Design the rib that keeps the tailplane's skins in shape. The tailplane has a constant chord of 284 mm and a symmetrical section 12 % thick, with 1.2 mm ASA skins that lie on the rib's edge. Positions are measured back from the leading edge:
- a 20 mm carbon tube, the main spar, passes through at 68 mm, on the chord line;
- the rear spar's front face is at 195 mm, and the rib ends there.

Ribs stand 185, 370 and 555 mm from the centre on either side, which makes eighteen a year. The whole tailplane carries 200 N at most, so about 30 N comes to each rib. It sits 1.9 m behind the centre of gravity, where every gram has to be balanced in the nose.

With 30 N to carry, the rib's work is to hold a shape and offer a glue edge. Laser-cut birch plywood, 3 mm thick, does both without a tool. Because the chord is constant, one outline serves all six places.

The outline lies 1.39 mm under the outer surface: the skin plus 0.19 mm of adhesive. It is cut off square to meet the rear spar.

The hole for the tube is 20.2 mm. The rib is about 31 mm high there, so some 5.5 mm remains above and below. A slot of 76 × 13 mm behind it takes out weight, which counts double this far aft. It leaves about 6 mm of rim at its shallow end and 12 mm of wood between slot and tube, so the tube stays fully ringed.

CAD program (build123d, mm):

```python
"""Tailplane rib."""

import math
from collections import namedtuple
from build123d import *

TAIL_BOND = 0.19
EDGE = 1.0  # half the thickness of a trailing edge
Tip = namedtuple("Tip", "depth setback power fall angle closed step")  # the leading edge falls back by setback over depth
Panel = namedtuple("Panel", "start end lead_in lead_out chord_in chord_out thick camber wall hinge tip")
TAILPLANE = Panel(-670, 670, 0, 0, 284, 284, 0.12, 0, 1.2, 0.785, Tip(110, 80, 4, 0.6, 80, True, 100))
PLAY = 0.2  # in slots, mortises and holes that are glued
REAR_SPAR = 4
TAIL_SPAR_X = -68
TAIL_SPAR_D = 20
FIN_RIB = 3
HINGE_REACH = 24


def between(a, b, count):
    return [a + (b - a) * k / count for k in range(count + 1)]


def plan(panel, y):
    """Leading edge and chord at y."""
    f = (y - panel.start) / (panel.end - panel.start)
    return panel.lead_in + (panel.lead_out - panel.lead_in) * f, panel.chord_in + (panel.chord_out - panel.chord_in) * f


def aerofoil(thick, camber, s):
    """Height over chord of a four-digit section; s squared is the share of the chord, and s is negative below."""
    u = s * s
    half = 5 * thick * (0.2969 * abs(s) - 0.126 * u - 0.3516 * u ** 2 + 0.2843 * u ** 3 - 0.1036 * u ** 4)
    return math.copysign(1, s) * half + camber * u * (1 - u) * (5.5 - 3 * u)


def panel_curve(panel):
    def curve(t, s):
        y, back, fall, tip = t, 0, 1, panel.tip
        if tip and abs(t) > panel.end - tip.depth:
            turn = (abs(t) - panel.end + tip.depth) / tip.depth
            share = math.sin(turn) / math.sin(math.radians(tip.angle))
            y, back, fall = math.copysign(panel.end - tip.depth * (1 - share), t), tip.setback * share ** tip.power, math.cos(turn) ** tip.fall
        lead, chord = plan(panel, y)
        return y, lead - back - (chord - back) * s * s, fall * (chord - back) * aerofoil(panel.thick, panel.camber, s) + EDGE * s * abs(s)
    return curve


def lean(curve, t, s):
    """The outward normal within the section, and how fast the surface moves that way along the body."""
    (_, a0, b0), (_, a1, b1) = curve(t, s - 1e-4), curve(t, s + 1e-4)
    run = math.hypot(a1 - a0, b1 - b0)
    na, nb = (b1 - b0) / run, (a0 - a1) / run
    (y0, a0, b0), (y1, a1, b1) = curve(t - 0.01, s), curve(t + 0.01, s)
    return na, nb, ((a1 - a0) * na + (b1 - b0) * nb) / (y1 - y0)


def inset(curve, t, s, depth, rounded=False):
    """A point that lies depth under the surface. Round a tip the whole section moves inboard as well."""
    y, a, b = curve(t, s)
    na, nb, slope = lean(curve, t, s)
    rim = lean(curve, t, 0)[2] if rounded else 0
    shift = depth * rim / math.hypot(1, rim)
    inward = depth * math.hypot(1, slope) - shift * slope
    return y + shift, a - inward * na, b - inward * nb


def spline(points):
    points = list(points)
    return Edge.make_spline(points, parameters=list(range(len(points))))


def section_face(panel, y, depth, reach=0.95):
    """The room inside a panel at y, drawn in x and z."""
    curve = panel_curve(panel)
    points = [Vector(*inset(curve, y, s, depth)[1:]) for s in between(-reach, reach, 36)]
    return upright(Face(Wire([spline(points), Edge.make_line(points[-1], points[0])])))


def upright(face):
    return face if face.normal_at().Z > 0 else -face


def outline(*points):
    return upright(Face(Wire.make_polygon([Vector(*p) for p in points])))


ALONG_X = Rot(0, 90, 0)


def hinge_section(panel, y):
    """The hinge point at y, the nose radius about it, and the trailing edge."""
    lead, chord = plan(panel, y)
    s = math.sqrt(panel.hinge)
    top, bottom = (chord * aerofoil(panel.thick, panel.camber, k * s) + k * EDGE * s * s for k in (1, -1))
    return Vector(lead - chord * panel.hinge, y, (top + bottom) / 2), 0.985 * (top - bottom) / 2, Vector(lead - chord, y, 0)


def hinge_at(panel):
    """The hinge in its panel: y along the axis, the trailing edge in the plane z = 0."""
    (a, _, tail), (b, _, _) = hinge_section(panel, 0), hinge_section(panel, panel.end)
    axis = (b - a).normalized()
    normal = (a - tail).cross(axis).normalized()
    return Location(Plane(a, x_dir=axis.cross(normal), z_dir=normal))


def flat(thickness):
    return Plane.XZ.offset(-thickness / 2)


def behind_ribs(panel, y):
    """All that lies behind the front face of the rear spar, at y."""
    face = Plane(hinge_at(panel) * Pos(HINGE_REACH + REAR_SPAR + 0.05, 0, 0) * ALONG_X)
    o, n = face.origin, face.z_dir
    edge = [(o.X - (n.Y * (y - o.Y) + n.Z * (z - o.Z)) / n.X, z) for z in (-90, 90)]
    return outline(*edge, (-900, 90), (-900, -90))


with BuildPart() as rib:
    with BuildSketch(flat(FIN_RIB)):
        add(section_face(TAILPLANE, 0, TAILPLANE.wall + TAIL_BOND))
        add(behind_ribs(TAILPLANE, 0), mode=Mode.SUBTRACT)
        with Locations((TAIL_SPAR_X, 0)):
            Circle((TAIL_SPAR_D + PLAY) / 2, mode=Mode.SUBTRACT)
        with Locations((TAIL_SPAR_X - 60, 0)):
            SlotOverall(76, 13, mode=Mode.SUBTRACT)
    extrude(amount=FIN_RIB)

result = rib.part
```
